Design the sheet for the stator core of a five-phase stepper motor with 0.72 degree steps. The core is 16.5 mm long in a 28 mm square motor.

All from the motor axis: the rotor is 16 mm across with 50 teeth, each 0.5 mm wide, and runs with a 0.07 mm air gap. There are ten coils, and opposite coils form one phase. Each coil side is 1 mm thick and lies on a 0.6 mm insulating lining with 0.1 mm of play. Four M2.5 tie screws pass on a 23 mm square. The neighbouring housings centre the core by its corners, in a 37 mm bore. The front one has four pits, 1.6 mm across and 0.5 deep, at radius 14.2 and at 36, 144, 216 and 324 degrees, which may set the core's angle.

The sheets must hold together as a core before winding. At 33 a motor, we need 49,500 a year.

Nearly 50,000 sheets a year justify a progressive die. The material is 0.5 mm electrical steel. Four half-sheared studs press each sheet into the one before, so the core leaves the press whole. With studs of its own, though, a core's first sheet would also lock into the core before it. In every 33rd sheet the die therefore pierces them through, as 1 mm holes, which the next sheet's studs grip. The program draws that sheet when FIRST is True. The housing's pits then stay empty, and the tie screws set the core's angle, with 0.1 mm of play round each.

Ten poles carry four teeth each, at the rotor's 7.2 degree pitch. From pole to pole the teeth shift by three fifths of a pitch. Opposite poles then line up alike, as one phase needs, and the five phases give 0.72 degree steps.

A pole is 1.8 mm wide. Its flux splits two ways in the yoke, which needs 0.9 mm and has 1.4 at its thinnest, above and below. The corners are cut to 36.97 mm for the housings' bore. The 16.14 mm bore is ground in the finished stack, because punched sheets can't hold a 0.07 mm gap. A bore punched at its ground size would leave nothing to grind. The die therefore punches it to 15.94 mm, for 0.1 mm of stock a side, and the model shows it so.

The model, in build123d:

```python
"""Stator lamination."""

import math
from build123d import *

CLEAR = {2: 2.2, 2.5: 2.7, 3: 3.4}
PLAY = 0.03  # comes off the diameter across the corners, to fit the housings' bore
FRAME = 28
MOUNT_PITCH, MOUNT_M = 23, 2.5
REGISTER_D = 37
SHEET_T = 0.5
POLES, POLE_TEETH, ROTOR_TEETH = 10, 4, 50
POLE_SHIFT = 0.6  # tooth pitches from one pole's teeth to the next's
ROTOR_D, AIR_GAP = 16, 0.07  # the stator's bore and the rotor's teeth are ground as whole stacks
STOCK = 0.1  # a side, left in the punched bore for that grinding
STUD_D, STUD_H, STUD_GRIP = 1, 0.25, 0.01  # half-sheared studs, by which each die locks its sheets into a stack
STATOR_STUD_R = 14.2
STATOR_STUD_POLES = (1, 4, 6, 9)
FIRST = False  # True draws a core's first sheet, pierced through at the studs so that it can't lock into the core before
TOOTH_W, TOOTH_H = 0.5, 0.35
POLE_W, SHOE_R, YOKE_R = 1.8, 9, 12
TOOTH_ANGLE = 360 / ROTOR_TEETH
POLE_ANGLE = 360 / POLES
BORE_R = ROTOR_D / 2 + AIR_GAP
UP = (Align.CENTER, Align.CENTER, Align.MIN)


def grid(across, along, centre=0):
    """The four corners of a hole pattern."""
    return [(i * across / 2, centre + j * along / 2) for i, j in ((1, 1), (-1, 1), (-1, -1), (1, -1))]


def polar(radius, angle):
    return radius * math.cos(math.radians(angle)), radius * math.sin(math.radians(angle))


MOUNT_HOLES = grid(MOUNT_PITCH, MOUNT_PITCH)
STATOR_STUDS = [polar(STATOR_STUD_R, k * POLE_ANGLE) for k in STATOR_STUD_POLES]


def studs(places):
    """Half shears in the sheet being built: a pit below, and above it a stud that is tight in the next sheet's pit."""
    with Locations(*places):
        Cylinder(STUD_D / 2, STUD_H, align=UP, mode=Mode.SUBTRACT)
        with Locations((0, 0, SHEET_T)):
            Cylinder((STUD_D + STUD_GRIP) / 2, STUD_H, align=UP)


def pole_middle(k):
    """The angle of the middle of pole k's teeth."""
    return k * POLE_ANGLE + ((k * POLE_SHIFT + 0.5) % 1 - 0.5) * TOOTH_ANGLE


def tooth_half(radius):
    """Half the angle that a tooth takes at a radius."""
    return math.degrees(math.asin(TOOTH_W / 2 / radius))


def shoe_half(radius):
    return (POLE_TEETH - 1) / 2 * TOOTH_ANGLE + tooth_half(radius)


def tooth(angle, root, tip):
    return [polar(r, angle + side * tooth_half(r)) for r, side in ((root, -1), (tip, -1), (tip, 1), (root, 1))]


def pole_teeth(k, tip=BORE_R):
    """The toothed face of pole k, anticlockwise."""
    angles = [pole_middle(k) + (n - (POLE_TEETH - 1) / 2) * TOOTH_ANGLE for n in range(POLE_TEETH)]
    return [p for a in angles for p in tooth(a, BORE_R + TOOTH_H, tip)][1:-1]


def winding_slot(k):
    """The slot between pole k and the next, from shoe to shoe."""
    def flank(pole, side):
        neck = [polar(r, pole * POLE_ANGLE + side * math.degrees(math.asin(POLE_W / 2 / r))) for r in (SHOE_R, math.hypot(YOKE_R, POLE_W / 2))]
        return [polar(SHOE_R, pole_middle(pole) + side * shoe_half(SHOE_R)), *neck]
    corner = polar(YOKE_R / math.cos(math.pi / POLES), (k + 0.5) * POLE_ANGLE)
    return [*flank(k, 1), corner, *reversed(flank(k + 1, -1))]


with BuildPart() as sheet:
    with BuildSketch():
        Rectangle(FRAME, FRAME)
        Circle((REGISTER_D - PLAY) / 2, mode=Mode.INTERSECT)
        Polygon(*[p for k in range(POLES) for p in pole_teeth(k, BORE_R - STOCK) + winding_slot(k)], align=None, mode=Mode.SUBTRACT)
        with Locations(*MOUNT_HOLES):
            Circle(CLEAR[MOUNT_M] / 2, mode=Mode.SUBTRACT)
    extrude(amount=SHEET_T)
    if FIRST:
        with Locations(*STATOR_STUDS):
            Cylinder(STUD_D / 2, SHEET_T, align=UP, mode=Mode.SUBTRACT)
    else:
        studs(STATOR_STUDS)

result = sheet.part
```
